Behind this wall lie the valves of a dredging robot that works 10 m deep, with 0.1 MPa outside and a dry box inside. The box is 344 mm wide and 159.5 high between deck and lid flange. Positions count from the middle of the lower edge, across and up. Hose sockets pass through: 26 mm bodies at ±142/58, and 22 mm bodies at ±148/20, 0/20, 0/56 and -156/94. M12 cable glands sit at ±76/128 and 152/140. Lamp shelves are welded on at ±110, 76 to 84 up. Outside the box, four 8 mm plates from the lifting towers, 48 high, cross the wall's plane at ±186 and ±224, and the wall must take load from them into the box. 60 a year.

Water pressure sets the thickness. Between deck and flange the wall spans 159.5 mm, and with welded edges 3 mm sheet sees 0.5 × 0.1 × 159.5²/3² = 141 MPa. S355 leaves room for the holes; the sockets are welded in and stiffen theirs.

Below, the wall widens into two ears, 472 mm over both and 66 high. Each ear is slotted over two tower plates, so their load enters the box through weld seams and not through the deck alone. The slots are 8.6 mm wide, which lets the wall drop over four plates at once, and about 18 mm of sheet remains above them.

Socket holes are 0.3 mm over the bodies, enough to insert them and close enough for a tight fillet weld. Gland holes are 12.4 mm. Everything is one flat laser-cut blank without a bend.

The part in build123d (millimetres):

```python
"""Hull front."""

from build123d import *

SIDES = (1, -1)  # left, right
SHEET = 3
THICK = 8
SLIP, LOOSE = 0.15, 0.3  # gaps for welding: all round a socket and above a tower plate, or on each side of a tower plate
DECK_Z = 250
LID_Z = 425
LID_T = 5
GASKET_SET = 2.5
FLANGE_Z = LID_Z - LID_T - GASKET_SET - THICK
HULL_W = 344
HULL_H = FLANGE_Z - DECK_Z
FORK_X = 205
FORK_GAP = 30
FORK_XS = [s * (FORK_X + k * (FORK_GAP + THICK) / 2) for s in SIDES for k in SIDES]
FORK_OUT = FORK_X + FORK_GAP / 2 + THICK
TOWER_TAIL_H, HULL_EAR = 48, (FORK_OUT + 8, 66)  # the hull's front wall reaches this far out and up over the towers' tails
SMALL = 14
MEDIUM = 18
FRONT_SOCKETS = [(d, s * x, z) for d, x, z in ((MEDIUM, 142, 308), (SMALL, 148, 270)) for s in SIDES] + [(SMALL, 0, 306), (SMALL, 0, 270), (SMALL, -156, 344)]  # pump, auger, lift, drain
FRONT_GLANDS = [(12, 76, 378), (12, -76, 378), (12, 152, 390)]


def socket_hole(thread):
    return thread + 8 + 2 * SLIP


sockets = FRONT_SOCKETS
glands = FRONT_GLANDS
ears = True

with BuildPart() as wall:
    with BuildSketch():
        Rectangle(HULL_W, HULL_H, align=(Align.CENTER, Align.MIN))
        if ears:  # slotted over the towers' tails, whose load they bring to the hull
            with BuildSketch() as outline:
                Rectangle(2 * HULL_EAR[0], HULL_EAR[1], align=(Align.CENTER, Align.MIN))
                fillet(outline.vertices().group_by(Axis.Y)[-1], 12)
            with Locations(*[(x, 0) for x in FORK_XS]):
                Rectangle(THICK + 2 * LOOSE, 2 * (TOWER_TAIL_H + SLIP), mode=Mode.SUBTRACT)
        for thread, x, z in sockets:
            with Locations((x, z - DECK_Z)):
                Circle(socket_hole(thread) / 2, mode=Mode.SUBTRACT)
        for thread, x, z in glands:
            with Locations((x, z - DECK_Z)):
                Circle(thread / 2 + 0.2, mode=Mode.SUBTRACT)
    extrude(amount=SHEET / 2, both=True)

result = wall.part
```
